A drone's tilting camera sits in a two-part housing, and this rear part meets the front one in the upright plane through the tilt axis; 200,000 a year. From the middle of that axis, x right as seen from the front, y back, z up: the joint is 18.8 mm wide from z −5.4 to 10, with 1.5 mm holes in the front part at x ±13.9, z ±3.6 and a 1.4 mm screw at x −5.9, z 1.8. The housing turns on 2 mm pins between 12.5 and 16.6 mm each side, from level to 75° down, moved by a 0.8 mm wire through the right wall at y 4.3, z 5.6. A 6 × 0.2 mm flat lead leaves backward at x 0.6, z −1.5. Fixed lugs at x ±12.2 to 16.6, y 6.4 to 8.5, z 1.0 to 2.7 must stop it 2° beyond each end, and the body has an edge at y 6.8, z 12.6. The camera gives off some heat. An imitation gimbal, split by the same joint, dresses the housing: side drums out to x ±16, and a frame and barrel below, down to z −12.3.

Splitting the housing on the tilt axis lets each part form half of the pin bores, so no long core is needed there. The bores are 2.06 mm for 2 mm pins. Pegs of 1.3 mm bring the halves roughly into line, and one screw in a deep well closes them. The pegs' 0.2 mm of play lets the halves close 0.1 mm out of line, and two equal half bores would then leave only 1.96 mm for a 2 mm pin. So this part's half of each bore is 0.15 mm wider above and below: the front part's half alone sets the pin's height, and the full 2.06 mm stays free. The last 0.05 mm is for a slight twist between the halves and for moulding error.

This is an ABS moulding, 11 mm deep with 1.1 mm walls. Its upper rear edge has a 5 mm radius. A square corner would sweep 14.7 mm from the axis, and the body's edge lies at 14.3 mm; rounded, it sweeps 13.6 mm.

The lugs meet two different faces. Looking down, the back of the lower frame, 2.4 mm behind the axis, comes up under them at 77°. Pushed above level, two teeth on the side drums land on top of them at 2°. Halves 0.1 mm out of line move this by about 0.7°, so the stop still lies past level.

The lead leaves through a 7 × 1.2 mm slot, and the wire turns in a 0.85 mm hole. Six 1 mm holes in the top let warm air out.

The model, in build123d:

```python
"""Camera back."""

import math
from build123d import *

SIDES = (1, -1)
UP = (Align.CENTER, Align.CENTER, Align.MIN)
RIB_DRAFT = 0.6
WALL = 1.0
PEG_PLAY = 0.2
SMALL_CLEAR = 1.6
SMALL_HEAD = 3.0
TILT_RANGE = 75
CAMERA_W, CAMERA_BOTTOM, CAMERA_TOP, CAMERA_L, CAMERA_R = 18.8, -5.4, 10, 11, 3.5
CAMERA_WALL, CAMERA_DRAFT = 1.1, 1.2
INNER_DRUM_X, INNER_DRUM_R, STUB_D = (11.8, 16), 6, 5
DRUM_PEG_Z, DRUM_PEG_D, DRUM_PEG_H = 3.6, 1.5, 2
GIMBAL_FRAME = [(-14.2, -4), (-14.2, -12, 0.6), (12.3, -12, 0.6), (14, -8), (14, -4), (12, -4), (12, -6.2), (8.7, -8.2), (-11.9, -8.2), (-11.9, -4)]
GIMBAL_FRAME_L = 2.4
YAW_STEPS = [(4.8, -4.6, -7.2), (4.4, -7, -11.4), (5.6, -11.1, -12.3)]  # radius, top, bottom
CAMERA_VENTS, CAMERA_VENT_PITCH, CAMERA_VENT_Y, CAMERA_VENT_D = 6, 1.7, 2.2, 1
CAMERA_SCREW = (-5.9, 1.8)
LEAD_X = 0.6
LEAD_Z = -1.5
LEAD_W = 6
LEAD_SLOT_H = 1.2
DRUM_X = (16.6, 24.5)
TILT_PIN_L = 12
TILT_BORE = 2.06
BORE_RELIEF = 0.15  # above and below the pins, whose height the front part's half bores set alone
TILT_STOP_X, TILT_STOP_T, TILT_STOP_Y, TILT_OVERRUN = (12.2, 15.2), 1.7, (6.4, 8.5), 2  # the camera's end stops lie just beyond its range
CRANK_R = 7
LINK_HOLE = 0.85


def tan(degrees):
    return math.tan(math.radians(degrees))


def polar(length, degrees, start=(0, 0)):
    return start[0] + length * math.cos(math.radians(degrees)), start[1] + length * math.sin(math.radians(degrees))


def spot(u, v, w, axis):
    """The point u, v across an axis and w along it."""
    return Vector(*{"x": (w, u, v), "y": (u, w, v), "z": (u, v, w)}[axis])


def on_side(corners, side):
    return [(side * c[0], *c[1:]) for c in corners]


def oblong(u0, u1, v0, v1, radius=0):
    return [(u0, v0, radius), (u1, v0, radius), (u1, v1, radius), (u0, v1, radius)]


def centred(u, v, width, height, radius=0):
    return oblong(u - width / 2, u + width / 2, v - height / 2, v + height / 2, radius)


def inset(corners, by):
    """The outline moved inward; rounded corners keep their centres."""
    points = [Vector(*c[:2]) for c in corners]
    turn = math.copysign(1, sum(a.cross(b).Z for a, b in zip(points, points[1:] + points[:1])))
    moved = []
    for k, corner in enumerate(corners):
        a, b = (points[k] - points[k - 1]).normalized(), (points[(k + 1) % len(points)] - points[k]).normalized()
        point = points[k] + Vector(-a.Y - b.Y, a.X + b.X) * (turn * by / (1 + a.dot(b)))
        radius = corner[2] if len(corner) > 2 else 0
        moved.append((point.X, point.Y, max(radius - math.copysign(1, a.cross(b).Z * turn) * by, 0.2) if radius else 0))
    return moved


def contour(corners, w, axis="z"):
    """A closed wire of lines and arcs through corners (u, v, radius), at w along the axis."""
    points, count = [Vector(*c[:2]) for c in corners], len(corners)
    legs = [((points[k - 1] - p).normalized(), (points[(k + 1) % count] - p).normalized()) for k, p in enumerate(points)]
    halves = [math.radians(a.get_angle(b)) / 2 for a, b in legs]
    reach = [c[2] / math.tan(h) if len(c) > 2 else 0 for c, h in zip(corners, halves)]
    room = [min(1, 0.98 * (points[k] - points[k - 1]).length / max(reach[k] + reach[k - 1], 1e-9)) for k in range(count)]
    bends = []
    for k, (p, (a, b), half) in enumerate(zip(points, legs, halves)):
        t = reach[k] * min(room[k], room[(k + 1) % count])
        bend = (p + a * t, p + (a + b).normalized() * (t * (1 - math.sin(half)) / math.cos(half)), p + b * t) if t else (p,)
        bends.append([spot(q.X, q.Y, w, axis) for q in bend])
    edges = []
    for bend, following in zip(bends, bends[1:] + bends[:1]):
        if len(bend) == 3:
            edges.append(Edge.make_three_point_arc(*bend))
        edges.append(Edge.make_line(bend[-1], following[0]))
    return Wire(edges)


def prism(corners, start, end, draft=0, axis="z"):
    """An outline drawn from start to end along an axis; it narrows by the draft on the way, or widens if that is negative."""
    sketch, length = Face(contour(corners, start, axis)), abs(end - start)
    with BuildPart() as body:
        if draft:
            loft([sketch, Face(contour(inset(corners, length * tan(draft)), end, axis))], ruled=True)
        else:
            extrude(sketch, amount=length, dir=spot(0, 0, end - start, axis).normalized())
    return body.solid()


def peg(u, v, d, start, end, draft=0, axis="z"):
    """A round pin or hole of diameter d at its start."""
    plane, length = Plane(spot(u, v, start, axis), z_dir=spot(0, 0, end - start, axis)), abs(end - start)
    with BuildPart(plane) as body:
        if draft:
            Cone(d / 2, d / 2 - length * tan(draft), length, align=UP)
        else:
            Cylinder(d / 2, length, align=UP)
    return body.solid()


def across(corners, half=40):
    """A side outline (y, z) drawn right across the body."""
    return prism(corners, -half, half, axis="x")


def camera_slab(corners, depth):
    """A drafted block that stands on the plane where the camera's halves meet."""
    return prism(corners, 0, depth, CAMERA_DRAFT, "y")


def camera_section(wall=0):
    return inset(oblong(-CAMERA_W / 2, CAMERA_W / 2, CAMERA_BOTTOM, CAMERA_TOP, CAMERA_R), wall)


def camera_box(wall=0):
    side_view = inset([(-3, -12), (CAMERA_L, -12), (CAMERA_L, CAMERA_TOP + 1.2, 5), (-3, CAMERA_TOP + 1.2)], wall)
    return camera_slab(camera_section(wall), CAMERA_L + 1) & across(side_view)


def gimbal_half(way):
    """Inner drums, frame and yaw barrel of the imitation gimbal, on one side of the parting."""
    parts = [camera_slab(GIMBAL_FRAME, way * GIMBAL_FRAME_L), peg(0, 0, STUB_D, -INNER_DRUM_X[0] - 1, INNER_DRUM_X[0] + 1, axis="x") & camera_slab(centred(0, 0, 40, 8), way * 4)]
    for side in SIDES:
        parts.append(peg(0, 0, 2 * INNER_DRUM_R, side * 10, side * 18, axis="x") & camera_slab(on_side(oblong(*INNER_DRUM_X, -8, 8), side), way * 7))
    for radius, top, bottom in YAW_STEPS:
        parts.append(peg(0, 0, 2 * radius, top + 1, bottom - 1) & camera_slab(oblong(-8, 8, bottom, top), way * 7))
    return parts


def gimbal_hollows(way):
    hollows = [camera_slab(oblong(-2.9, 2.9, YAW_STEPS[2][2] + 1.2, CAMERA_BOTTOM - 0.6, 0.5), way * 1.9)]
    hollows += [camera_slab(on_side(oblong(INNER_DRUM_X[0] + 1.1, INNER_DRUM_X[1] - 1.1, -1.9, 1.9, 0.4), side), way * (INNER_DRUM_R - 1.5)) for side in SIDES]
    bore = centred(0, 0, TILT_BORE, TILT_BORE + 2 * BORE_RELIEF, TILT_BORE / 2)
    return hollows + [prism(bore, side * (DRUM_X[1] - TILT_PIN_L - 0.3), side * DRUM_X[0], axis="x") for side in SIDES]


def drum_pegs():
    return [(side * sum(INNER_DRUM_X) / 2, z) for side in SIDES for z in (DRUM_PEG_Z, -DRUM_PEG_Z)]


def crank():
    """The link's pin as y and z from its axis, with the camera level: square to the link in mid travel."""
    return polar(CRANK_R, 90 - TILT_RANGE / 2)


def camera_side_holes(length=2):
    """The link's hole, then the vents in the top."""
    inner_x, inner_z = CAMERA_W / 2 - CAMERA_WALL - 0.4, CAMERA_TOP - CAMERA_WALL - 0.3
    vents = [peg((k - (CAMERA_VENTS - 1) / 2) * CAMERA_VENT_PITCH, CAMERA_VENT_Y, CAMERA_VENT_D, inner_z, inner_z + length) for k in range(CAMERA_VENTS)]
    return [peg(*crank(), LINK_HOLE, inner_x, inner_x + length, axis="x"), *vents]


def camera_well():
    return peg(*CAMERA_SCREW, SMALL_HEAD, WALL, CAMERA_L + 1, -RIB_DRAFT, "y")


def lead_slot(z, y):
    """The way for the camera's flat lead through a wall at y."""
    return prism(centred(LEAD_X, z, LEAD_W + 1, LEAD_SLOT_H, 0.5), y - 1.5, y + 1.5, axis="y")


def tilt_lug_z():
    """The underside of the bracket's lugs, from the tilt axis: the gimbal's frame meets it when the camera looks down."""
    angle = math.radians(TILT_RANGE + TILT_OVERRUN)
    return (GIMBAL_FRAME_L - TILT_STOP_Y[0] * math.cos(angle)) / math.sin(angle)


def tilt_teeth():
    """On the inner drums; they land on top of the lugs when the camera is pushed above level."""
    z = tilt_lug_z() + TILT_STOP_T + TILT_STOP_Y[1] * tan(TILT_OVERRUN)
    return [prism(on_side(oblong(*TILT_STOP_X, z, z + TILT_STOP_T), side), TILT_STOP_Y[1], 3, -RIB_DRAFT, "y") for side in SIDES]


with BuildPart() as back:
    add([camera_box(), *gimbal_half(1), *tilt_teeth()])
    add([camera_box(CAMERA_WALL), *gimbal_hollows(1)], mode=Mode.SUBTRACT)
    add(peg(*CAMERA_SCREW, SMALL_HEAD + 2, 0, CAMERA_L - 0.5, -RIB_DRAFT, "y"))
    add([peg(x, z, DRUM_PEG_D - PEG_PLAY, 0, -DRUM_PEG_H, axis="y") for x, z in drum_pegs()])
    add([camera_well(), peg(*CAMERA_SCREW, SMALL_CLEAR, 0, 2, axis="y"), lead_slot(LEAD_Z, CAMERA_L), *camera_side_holes()], mode=Mode.SUBTRACT)

result = back.part
```
